On the landing gear of a spraying drone, this fitting joins a level cross tube to a sloping leg. Taking the crossing of the two axes as datum, the leg is a 22 mm tube that leans 9.6° from square to the cross tube and has a 4.2 mm hole through the datum, at right angles to both tubes; the cross tube is 14 mm in diameter and its end stops 15 mm from the datum. A hard landing pulls the cross tube outward with up to 65 N and puts about 12 N of deck weight on it, in mud, water and pesticide, and 40,000 fittings are needed a year.

The leg has to stay whole, so the fitting sits astride it and needn't be threaded over its end. A half-round saddle, 36 mm long with 2.5 mm walls, runs on into two skirts that reach 7 mm past the leg's axis. One M4 bolt goes through skirts and leg, and fixes both height and direction.

The cross tube is glued into a socket 27 mm deep, against a shoulder 15 mm from the leg's axis. The glue sees 65 N / (π x 14 x 27 mm²) = 0.05 MPa, so the depth serves alignment more than strength.

Glass-filled nylon, injection moulded, gives the 9.6° lean without any setting-up. The socket has 0.6° of draft. Its foot on the saddle has a 1.25 mm radius, where the deck's weight bends it. Only the bolt hole is drilled afterwards.

CAD program (CadQuery, mm):

```python
"""Brace tee. The tubes' axes cross at the origin; the cross tube, level on the drone, stands upright here, along z."""

import math
import cadquery as cq


def sin(degrees):
    return math.sin(math.radians(degrees))


def cos(degrees):
    return math.cos(math.radians(degrees))


def tan(degrees):
    return math.tan(math.radians(degrees))


TEE_WALL, GLUE_GAP, SEAT_DRAFT = 2.5, 0.1, 0.6
LEG_D = 22
LEG_TOP = (88, 172, 528)
LEG_FOOT = (149, 260, 12)
BRACE_D = 14
LEG_RUN = cq.Vector(*LEG_FOOT) - cq.Vector(*LEG_TOP)
LEG_SPLAY = math.degrees(math.asin(LEG_RUN.y / LEG_RUN.Length))
run_d, run_long, branch_d, seat, reach, lean = LEG_D, 36, BRACE_D, 15, 42, LEG_SPLAY
SKIRT = 7
BORE_D = 4.2


def turned(profile):
    """A body of revolution from (radius, height) points."""
    return cq.Workplane("XZ").polyline(profile).close().revolve(360, (0, 0, 0), (0, 1, 0))


def branch_room():
    """The socket in a branch, with a shoulder for the tube."""
    r = (branch_d + GLUE_GAP) / 2
    return [
        (0, 0),
        (min(run_d, branch_d) / 2 - 1.6, 0),
        (min(run_d / 2, r - 1.2), seat),
        (r, seat),
        (r + (reach - seat) * tan(SEAT_DRAFT), reach),
        (0, reach),
    ]


def saddle_form(wall, deep, half):
    """Half round over a tube, with two drafted skirts."""
    radius = (run_d + GLUE_GAP) / 2 + wall
    edge = (radius * cos(1), radius * sin(1))
    foot = edge[0] + (deep + edge[1]) * tan(1)
    plane = cq.Plane(origin=(0, 0, 0), xDir=(0, 1, 0), normal=(cos(lean), 0, sin(lean)))
    return (
        cq.Workplane(plane)
        .moveTo(*edge)
        .threePointArc((0, radius), (-edge[0], edge[1]))
        .lineTo(-foot, -deep)
        .lineTo(foot, -deep)
        .close()
        .extrude(half, both=True)
    )


run, branch = ((d + GLUE_GAP) / 2 + TEE_WALL for d in (run_d, branch_d))

# the saddle, trimmed to length with drafted ends
trim = (
    cq.Workplane("XY", origin=(0, 0, -2 * SKIRT))
    .rect(run_long, 4 * run)
    .extrude(reach + 2 * SKIRT, taper=1)
)
body = saddle_form(TEE_WALL, SKIRT, run_long).intersect(trim)

# the socket stands on the saddle's back
socket = turned([
    (0, 4),
    (min(run - 1.2, branch + 0.5), 4),
    (branch + 0.4, seat - 1),
    (branch, reach),
    (0, reach),
])
body = body.union(socket)
body = body.faces("%CONE").edges("%BSPLINE").fillet(TEE_WALL / 2)

# room for both tubes
body = body.cut(saddle_form(0, 2 * SKIRT, run_long))
body = body.cut(turned(branch_room()))

# cross bore through both skirts
bore = cq.Workplane("XZ").circle(BORE_D / 2).extrude(2 * run, both=True)
result = body.cut(bore)
```
